Needed: 6,000 seals a year, to keep splashes out between a robot joint's housing and its removable cover.

- The housing is a round wall, 90 mm outside, cut off by a plane at 22° to square. The rim's inner edge lies 42 to 43 mm from the axis.
- The cover's edge is parallel to the rim and stops 1.35 mm from it. Three light M2.5 screws pull it down.
- Over most of the way round, a skirt on the cover surrounds the rim at 45.2 mm from the axis.
- The seal must stay on the cover when that is taken off, and seal again afterwards.
- Indoors, IP54, wiped daily. There is no pressure.

A round wall cut at 22° has an oval rim, so the seal is an oval ring: half axes of 44.9 mm across the slope and 44.9 / cos 22° = 48.4 mm along it. Seen along the joint's axis it is a circle, 0.3 mm inside the skirt.

It is 2.8 mm wide, about as wide as the rim at its broadest.

Three small screws can't press hard rubber evenly round such a rim. Closed-cell EPDM foam yields to them and takes up no water. At 2 mm thick it is squeezed by (2 − 1.35) / 2, about a third, when the cover reaches its stop.

The foam comes as self-adhesive sheet, so the ring sticks to the cover. A flat ring is one stroke of a steel-rule die, which costs little.

The part in build123d (millimetres):

```python
"""Large gasket."""

import math
from dataclasses import dataclass
from build123d import *

SHOULDER_OFFSET = 120
SUNK_HEAD = {2.5: 5.6, 3: 6.72}
GAP = 0.5
SOCKET = 8
SOCKET_WALL = 3.5
SPIGOT_PLAY = 0.02
SINK = 0.05
O_RING = 1
WEB = 3.5
SEAL_WALL = 3
TRACK_WALL = 2.5
TUBE_FLARE = 3
ENCODER_RING = 3
ENCODER_LIP = 0.6
DRIVE_FLAT = 0.7
END_TURN = 4
WAVE_WASHER, BEARING_LIP = 2, 0.8  # working height before the front bearing; the end plate's lip behind the rear one
STAR = 1.5
CLUTCH_SPRING = 2.3
SHIM = 0.5
WASHER = 0.5
WASHER_FLAT = 0.8
LINING = 0.5
CIRCLIP = 1.2
STANDOFF = 6
PCB = 1.6
CAP_WALL = 2
CAP_RECESS = 5.5
GASKET = 2
GASKET_WIDTH = 2.8


@dataclass(frozen=True)
class Shaft:
    """A motor shaft's standard: what sits on it, and the brake and encoders round it. All."""
    name: str
    bearing: str
    journal: float
    bearing_d: float
    bearing_w: float
    ring_d: float  # the bearing's inner ring
    preload: float  # N, more than the wave generator's forward thrust; its rearward thrust goes straight into the end plate
    wave: tuple  # the wave washer's strip, thickness and width, and its free height
    seal_w: float
    tube_d: float
    magnet_d: float
    pin_r: float
    star_root: float  # radius of the clutch's faces
    star_arm: float  # at its root

    nose = property(lambda s: s.journal - 1)
    bore = property(lambda s: s.tube_d + 2)
    collar = property(lambda s: s.journal + 3)
    tube_seal_d = property(lambda s: s.tube_d + 4)
    clutch_flat = property(lambda s: s.collar / 2 - WASHER_FLAT)
    seat_r = property(lambda s: s.bearing_d / 2 + 0.008)  # H7: both outer rings slide in, and the wave washer holds the spindle to the end plate's lip
    flat = property(lambda s: s.nose / 2 - DRIVE_FLAT)
    seal_d = property(lambda s: s.journal + 6)
    star_r = property(lambda s: s.pin_r + 1)


@dataclass(frozen=True)
class Board:
    """A drive board's outline, posts and plugs (radius of each plug's mouth). All."""
    name: str
    r: float
    post_r: float
    notch_r: float  # where the cap's posts pass
    mouth_r: float
    contacts: int  # and leads, for each of the motor's phases

    lead_notch = property(lambda b: 4 + 3 * b.contacts)


HEAVY = Shaft("Heavy", "6804", 20, 32, 7, 23.8, 100, (0.5, 3.2, 3.1), 4, 12, 32, 29, 15.5, 7)
ARM_BOARD = Board("Arm", 34, 25, 32.6, 26.5, 2)


@dataclass(frozen=True)
class Joint:
    """One size of joint module."""
    name: str
    barrel: float  # radius
    out: float  # front face to the side port's axis
    side: float  # axis to the side port's face
    band: float
    rim_rise: float
    rim_slope: float
    cap_edge: float
    post: float
    seam_screw: tuple  # count, thread, length
    spigot_wall: float
    gear_size: int
    gear_r: float
    gear_screws: int
    cup_r: float
    seat: float
    rollers: float
    race_r: float
    hub_r: float
    flange_screw: tuple  # count, thread, length, radius
    stator_r: float
    bore_r: float
    rotor_r: float
    stack: float
    shoulder: float  # where the end plate sits
    clutch: tuple  # its spring's force in N, and the thickness of its strip
    shaft: Shaft
    board: Board
    torque: tuple  # lasting, peak
    speed: float
    dish: float = 0  # the output flange's web stands so far forward, for a longer cup
    lift: float = 0  # the drive board stands so much higher

    neck = property(lambda j: j.barrel - 1)
    socket_r = property(lambda j: j.neck - SOCKET_WALL)
    o_ring_bore = property(lambda j: 2 * (j.socket_r - O_RING))
    spigot_r = property(lambda j: j.socket_r - SPIGOT_PLAY)
    spigot_bore = property(lambda j: j.socket_r - j.spigot_wall)
    sink_d = property(lambda j: SUNK_HEAD[j.seam_screw[1]] + 2 * SINK)
    seam_depth = property(lambda j: j.band - j.sink_d / 2 - 0.42)
    seam_tap = property(lambda j: j.spigot_wall + 1.5)
    mouth_r = property(lambda j: j.barrel - 2.5)
    room_r = property(lambda j: j.barrel - 2.9)
    gear_bolt_r = property(lambda j: j.gear_r - (4 if j.gear_r > 30 else 3))
    gear_head = property(lambda j: j.seat - 14.5)
    track_r = property(lambda j: j.mouth_r - SEAL_WALL)
    dish_r = property(lambda j: j.spigot_bore - 4.5 if j.dish else j.track_r - TRACK_WALL)
    race_z = property(lambda j: WEB - j.dish)
    race_end = property(lambda j: j.race_z + j.rollers)
    tube_z = property(lambda j: TUBE_FLARE + 1 - j.dish)
    bearing_floor = property(lambda j: j.seat + j.shaft.seal_w + 0.5)
    front_bearing = property(lambda j: j.bearing_floor + WAVE_WASHER)
    hub_end = property(lambda j: j.front_bearing + j.shaft.bearing_w)
    rotor_z = property(lambda j: j.hub_end + 1)
    stator_z = property(lambda j: j.rotor_z - END_TURN)
    motor_end = property(lambda j: j.rotor_z + j.stack + END_TURN)
    star_z = property(lambda j: j.motor_end + 1)
    washer_z = property(lambda j: j.star_z - LINING - WASHER)
    shim_z = property(lambda j: j.washer_z - CLUTCH_SPRING - SHIM)
    clip_z = property(lambda j: j.star_z + STAR + LINING + WASHER)
    rear_bearing = property(lambda j: j.clip_z + CIRCLIP + 1.1)
    guard_z = property(lambda j: j.star_z - 0.4)
    plate_z = property(lambda j: j.star_z + STAR + 0.7)
    ledge = property(lambda j: j.shoulder + 3.5)
    deck = property(lambda j: j.rear_bearing + j.shaft.bearing_w + BEARING_LIP)
    shaft_end = property(lambda j: j.deck + 4.2)
    board_z = property(lambda j: j.deck + 2 * STANDOFF + PCB + j.lift)
    tube_end = property(lambda j: j.deck + STANDOFF + PCB + 1.8 + ENCODER_RING - ENCODER_LIP)
    window_z = property(lambda j: j.ledge + 4)
    top = property(lambda j: j.ledge + j.post + CAP_WALL + CAP_RECESS)
    post_r = property(lambda j: j.barrel - 5.4)
    lead_r = property(lambda j: j.stator_r - 1.4)
    lead_floor = property(lambda j: j.lead_r - 0.8)


LARGE = Joint("Large", 45, 60, SHOULDER_OFFSET - 60 - GAP, 8, 25, 22, 8, 38, (8, 3, 8), 5,
              20, 35, 12, 25.4, 28, 12, 23, 9, (12, 4, 20, 16), 37.5, 24.5, 19, 13, 64.5, (90, 0.35), HEAVY, ARM_BOARD, (45, 56), 180, dish=GAP + SOCKET)


def gasket_radii(j):
    """Half axes of the gasket's outer and inner edges."""
    outer = (j.barrel - 0.1) / math.cos(math.radians(j.rim_slope)), j.barrel - 0.1
    return outer, tuple(r - GASKET_WIDTH for r in outer)


j = LARGE

outer, inner = gasket_radii(j)
with BuildPart() as gasket:
    with BuildSketch():
        Ellipse(*outer)
        Ellipse(*inner, mode=Mode.SUBTRACT)
    extrude(amount=GASKET)

result = gasket.part
```
